Two upright rods guide the carriage of a plate washer's needle lift. This is the brief for the rod; 400 a year are needed.

- Lower end: a reamed blind hole, 6 mm across and 14 mm deep, in an aluminium foot. Nothing else holds it there.
- Upper end: a 3 mm plate lies on it, 64 mm above the foot's top face, and must be fastened to it removably.
- Between them a carriage slides 22 mm on two dry polymer bushes with 6 mm bores, 26 mm apart.
- Two acetal stop collars, 3 mm thick with 5.85 mm bores, are pressed on the rod, one on the foot and one under the plate. The bushes run right up to them.
- If the lift stalls, the bushes push sideways on each rod with 130 N in opposite directions.
- Splashes of saline wash liquid are possible.

One rod needs two fits: tight in the foot, free in the bushes. I turn it from stainless 420, harden it for the dry bushes and grind two diameters. The lowest 13 mm is 6.03 mm, a press fit in the 6 mm hole. The rest is 5.96 mm and slides with 0.04 mm of play.

It is 78 mm long: 14 mm in the foot and 64 mm above it. The upper end has an M3 thread 6.5 mm deep, so a screw holds the plate and comes out for service. The upper bush comes within 3 mm of the plate, beside that thread, so the rod is induction-hardened over its whole length, but only about 0.5 mm deep. The thread is cut afterwards in the soft core, which keeps it from turning brittle.

A stall gives a couple of 130 × 26 = 3,380 N·mm. On a section modulus of 20.8 mm³ that is 163 MPa even without help from the top plate, far below what hardened 420 stands. Both ends have 0.5 mm chamfers, one to start the press fit, the other to lead the bushes on. Passivation helps against saline.

The part in build123d (millimetres):

```python
"""Lift rod, upright, with its lower end at z = 0; the foot's top face is at z = 14."""

from typing import NamedTuple
from build123d import *

DOWN = (0, 0, -1)
LOW = (Align.CENTER, Align.CENTER, Align.MIN)
PITCH = {3: 0.5, 4: 0.7, 5: 0.8, 6: 1, 8: 1.25, 10: 1.5}
REAM_STOCK, REAM_ROOM = 0.2, 0.6  # a reamer's pilot hole is so much narrower and deeper


class Holes(NamedTuple):
    """Like holes: their mouths, the way into the metal, and how they are finished (drill, flat, ream, bore or tap)."""

    at: list
    way: tuple
    d: float
    depth: float
    kind: str = "drill"
    blind: bool = False
    mouth: float = 0  # diameter of the 90 degree lead-in or countersink

    @property
    def pilot(self):
        """Diameter and depth of the hole that is drilled first."""
        less, more = {"tap": (PITCH.get(self.d, 0), 3 * PITCH.get(self.d, 0)), "ream": (REAM_STOCK, REAM_ROOM)}.get(self.kind, (0, 0))
        return self.d - less, self.depth + more * self.blind

    def cut(self):
        with Locations(*[Plane(p, z_dir=self.way) for p in self.at]):
            Cylinder(self.d / 2, self.depth, align=LOW, mode=Mode.SUBTRACT)
            if self.pilot[1] > self.depth:
                Cylinder(self.pilot[0] / 2, self.pilot[1], align=LOW, mode=Mode.SUBTRACT)
            if self.mouth:
                Cone(self.mouth / 2, self.d / 2, (self.mouth - self.d) / 2, align=LOW, mode=Mode.SUBTRACT)

    def far_end(self, mouth=0):
        """The same holes, as they are entered from their other end."""
        return self._replace(at=moved(self.at, Vector(self.way) * self.depth), way=tuple(-Vector(self.way)), mouth=mouth or self.mouth)

    def seats(self, on=(0, 0, 0), out=0.0, turned=False):
        """A place at each mouth, for a piece that lies at on; its z points out of the hole, or into it if turned."""
        way = Vector(self.way)
        return [Plane(Vector(p) + Vector(on) - way * out, z_dir=way if turned else -way).location for p in self.at]

    def threads(self):
        return [{"male": False, "d": self.d, "pitch": PITCH[self.d], "from": p, "to": Vector(p) + Vector(self.way) * self.depth} for p in self.at]


def grid(xs, ys, z):
    return [(x, y, z) for y in ys for x in xs]


def both(half, middle=0):
    return middle - half, middle + half


def moved(points, by):
    return [tuple(Vector(p) + Vector(by)) for p in points]


FOOT_H = 10
T = 1.2
FLOOR = FOOT_H + T
HEAD_DOWN = -17
HEAD_UP = 5
BED_T = 6
SEAT_DEPTH = 1
WASHER_H = 0.8
LEVEL_NUT_H, LEVEL_GAP = 2, 1.2
BED = FLOOR + LEVEL_GAP + LEVEL_NUT_H + WASHER_H + BED_T
ROD_CHAMFER = 0.5
RUN_PLAY = 0.04
PRESS = 0.03
BUSH_FLANGE = 1
LIFT_X = -11
LIFT_Y = 94
LIFT_ROD_D = 6
LIFT_ROD_Y = 24
STAND_H = 34
STAND_AT = (LIFT_X, LIFT_Y, BED - SEAT_DEPTH)
STAND_TOP = STAND_AT[2] + STAND_H
STAND_RODS = Holes(grid([0], both(LIFT_ROD_Y), STAND_H), DOWN, LIFT_ROD_D, 14, "ream", True, LIFT_ROD_D + 1)
COLLAR_H = 3
CARRIAGE_H = 34
CARRIAGE_AT = (LIFT_X, LIFT_Y, STAND_TOP + COLLAR_H + BUSH_FLANGE - HEAD_DOWN)
CROWN = CARRIAGE_AT[2] + CARRIAGE_H + BUSH_FLANGE + HEAD_UP + COLLAR_H
LIFT_ROD_L, LIFT_ROD_SEAT = CROWN - STAND_TOP + STAND_RODS.depth, STAND_RODS.depth - 1
LIFT_ROD_TAP = Holes([(0, 0, LIFT_ROD_L)], DOWN, 3, 6.5, "tap", True)

with BuildPart() as rod:
    Cylinder((LIFT_ROD_D - RUN_PLAY) / 2, LIFT_ROD_L, align=LOW)
    Cylinder((LIFT_ROD_D + PRESS) / 2, LIFT_ROD_SEAT, align=LOW)
    ends = rod.edges().filter_by(GeomType.CIRCLE).sort_by(Axis.Z)
    chamfer([ends[0], ends[-1]], ROD_CHAMFER)
    LIFT_ROD_TAP.cut()

result = rod.part
```
